- Back half of the housing for a toy's solar cell. Datum: centre of the housing's front face; z toward the light.
- Window frame: 45 mm across, meets this piece at z = −2. Its four pegs, 1.6 × 2.4 mm, stand on a 35.6 mm circle at 0, 90, 180 and 270°. A child presses it on and pulls it off.
- Cell: board 29 mm square, back face at z = −3.2.
- Two foam pads, 16 × 5 × 1.5 mm, stuck behind the cell at y = ±8.5, to be squeezed by a third.
- Two coil terminals, 4.5 mm across, hang from the cell at x = ±7.6 down to z = −20.3. They need side support but must stay reachable.
- Post: square tongue, 3.2 mm wide and 4.4 mm long, entering from below. Its shoulder is at z = −9.2. It plugs in by hand.
- Up to 60 °C in the sun; 200,000 a year.

Pads, terminals, pegs and post all act along z, so the tray is an ABS bowl moulded along z with no slides. Its wall is 1.2 mm and its depth runs from the frame's joint to the post's shoulder.

The cell's corners reach 20.5 mm from the centre and just fit inside. The peg bosses stand beside its straight sides, where there is room. Their bores have three narrow ribs, 0.05 mm tight on the diameter, so that a child can push the pegs home. Pulling the frame off takes an edge to pull at: it lies flush with the bowl, both 45 mm across, and over a plain rim it would give a finger none. So the rim has a nail notch beside the peg at 0°, 8 mm wide, 1 mm down from the joint and right through the 1.2 mm wall; it still moulds along z.

Under each pad two 1 mm ribs end at z = −4.2. That leaves 1.0 mm for a 1.5 mm pad, a squeeze of a third, and takes up any spread in the cell's thickness.

Sleeves of 6.8 mm reach down to z = −12.4 round the terminals. They steady the coils and leave 7.9 mm free for the wires. Between them a square socket takes the tongue along its full 4.4 mm, gripped by two ribs in front and two behind.

The model, in build123d:

```python
"""Panel tray. The bowl under the cell, with the stalk's socket between two sleeves for the terminals."""

import math
from build123d import *

DRAFT, RIB_DRAFT = 1, 0.6
WALL = 1.2
RIB = 1
CRUSH, CRUSH_ROOM = 0.1, 0.15  # how far inside the peg's radius a bore's lead-in ends, and how much wider than the peg a bore is between its ribs
PLUG_TIGHT, PLUG_RIB = 0.05, 0.15  # the pegs that a child plugs in by hand are gripped by narrow ribs: how tight across, and their width as a share of the peg's
SNAP_PLAY = 0.1
LEAD = 0.3
EDGE_R = 0.3
BOSS_D = 3.6
PEG_D = 1.6
PEG_L = 2.4
TONGUE, TONGUE_L, TONGUE_RIB_PITCH, TONGUE_RIB_R = 3.2, 4.4, 1.8, 0.3
PANEL_D = 45
PANEL_H = 9.2
TOP_H = 2
TOP_T = WALL
TRAY_EDGE, TRAY_FLOOR_D, TRAY_SAG = 5.4, 23, 1.6
PANEL_PEG_CIRCLE, PANEL_PEG_ANGLES = 35.6, (0, 90, 180, 270)
NAIL_NOTCH_W, NAIL_NOTCH_H = 8, 1  # lets a fingernail under the frame, which is flush with the rim
CELL_T = 2
PAD = (16, 5, 1.5)
PAD_Y = 8.5
PAD_SQUEEZE = 0.5
SPRING_X = 7.6
SPRING_D = 4.5
SLEEVE_D, SLEEVE_Z = 6.8, -12.4
CELL_Z = -TOP_T - CELL_T
UP = (Align.CENTER, Align.CENTER, Align.MIN)


def polar(radius, degrees):
    return radius * math.cos(math.radians(degrees)), radius * math.sin(math.radians(degrees))


def corners(sketch, *points):
    """The corners of a sketch that lie at these points."""
    return [sketch.vertices().sort_by_distance((*point, 0))[0] for point in points]


def plug_socket(diameter, depth, plane):
    """The room of a bore for a solid peg of that diameter: three narrow ribs grip it, and a pull by hand takes it out."""
    with BuildPart() as room:
        with BuildSketch(plane):
            Circle((diameter + CRUSH_ROOM) / 2)
            with PolarLocations(diameter / 2, 3, start_angle=90):
                Rectangle(2 * LEAD, PLUG_RIB * diameter, mode=Mode.SUBTRACT)
            Circle((diameter - PLUG_TIGHT) / 2)
        extrude(amount=depth)
        with Locations(plane):
            Cone(diameter / 2 + LEAD, diameter / 2 - CRUSH, LEAD + CRUSH, align=UP)
    return room.part


def tray_body(inset=0.0):
    """The tray's bowl, solid; inset gives the room inside."""
    r, floor = PANEL_D / 2 - inset, inset - PANEL_H
    with BuildPart() as bowl:
        with BuildSketch(Plane.XZ) as section:
            rim = (r - 0.3, floor + TRAY_SAG)
            Polygon((0, -TOP_H), (0, floor), (TRAY_FLOOR_D / 2, floor), rim, (r, -TOP_H), align=None)
            fillet(corners(section, rim), TRAY_EDGE - inset)
        revolve(axis=Axis.Z)
    return bowl.part


def tongue_socket():
    """The room of the square bore that the stalk's tongue plugs into, with two narrow ribs in front and two behind."""
    with BuildPart() as room:
        with BuildSketch():
            Rectangle(TONGUE + SNAP_PLAY, TONGUE + CRUSH_ROOM)
            with GridLocations(TONGUE_RIB_PITCH, TONGUE - PLUG_TIGHT + 2 * TONGUE_RIB_R, 2, 2):
                Circle(TONGUE_RIB_R, mode=Mode.SUBTRACT)
        extrude(amount=TONGUE_L)
        with BuildSketch():
            Rectangle(TONGUE + LEAD, TONGUE + LEAD)
        extrude(amount=LEAD, taper=40)
    return room.part


floor = Plane.XY.offset(WALL / 2 - PANEL_H)
with BuildPart() as tray:
    add(tray_body())
    with BuildPart(mode=Mode.SUBTRACT):
        add(tray_body(WALL))
        with BuildSketch(Plane.XY.offset(-TOP_H)):  # bosses for the top's pegs
            with PolarLocations(PANEL_PEG_CIRCLE / 2, len(PANEL_PEG_ANGLES)):
                Circle(BOSS_D / 2)
        extrude(amount=-PANEL_H, taper=-DRAFT, mode=Mode.SUBTRACT)
        with BuildSketch(Plane.XY.offset(CELL_Z - PAD[2] + PAD_SQUEEZE)):  # ribs under the pads
            with GridLocations(0, 2 * PAD_Y, 1, 2):
                with GridLocations(0, PAD[1] - RIB - 0.6, 1, 2):
                    Rectangle(PAD[0], RIB)
        extrude(amount=-PANEL_H, taper=-RIB_DRAFT, mode=Mode.SUBTRACT)
    with BuildSketch(floor):  # socket for the stalk
        Rectangle(TONGUE + 2 * WALL, TONGUE + 2 * WALL)
    extrude(amount=TONGUE_L - WALL / 2, taper=DRAFT)
    with Locations((0, 0, -PANEL_H)):
        add(tongue_socket(), mode=Mode.SUBTRACT)
    with BuildSketch(floor):  # sleeves round the terminal springs
        with GridLocations(2 * SPRING_X, 0, 2, 1):
            Circle(SLEEVE_D / 2)
    extrude(amount=SLEEVE_Z + PANEL_H - WALL / 2, taper=DRAFT)
    fillet(tray.edges(Select.NEW), EDGE_R + 0.1)
    fillet(tray.edges().group_by(Axis.Z)[0], EDGE_R)
    with BuildSketch(Plane.XY.offset(SLEEVE_Z)):
        with GridLocations(2 * SPRING_X, 0, 2, 1):
            Circle(SPRING_D / 2 + 0.1)
    extrude(amount=PANEL_H / 2, taper=-DRAFT, mode=Mode.SUBTRACT)
    with Locations((PANEL_D / 2, 0, -TOP_H)):  # nail notch, through the wall but short of the peg's boss
        Box(4 * WALL, NAIL_NOTCH_W, 2 * NAIL_NOTCH_H, mode=Mode.SUBTRACT)
    for angle in PANEL_PEG_ANGLES:
        add(plug_socket(PEG_D, PEG_L + 0.4, Plane((*polar(PANEL_PEG_CIRCLE / 2, angle), -TOP_H), z_dir=(0, 0, -1))), mode=Mode.SUBTRACT)

result = tray.part
```
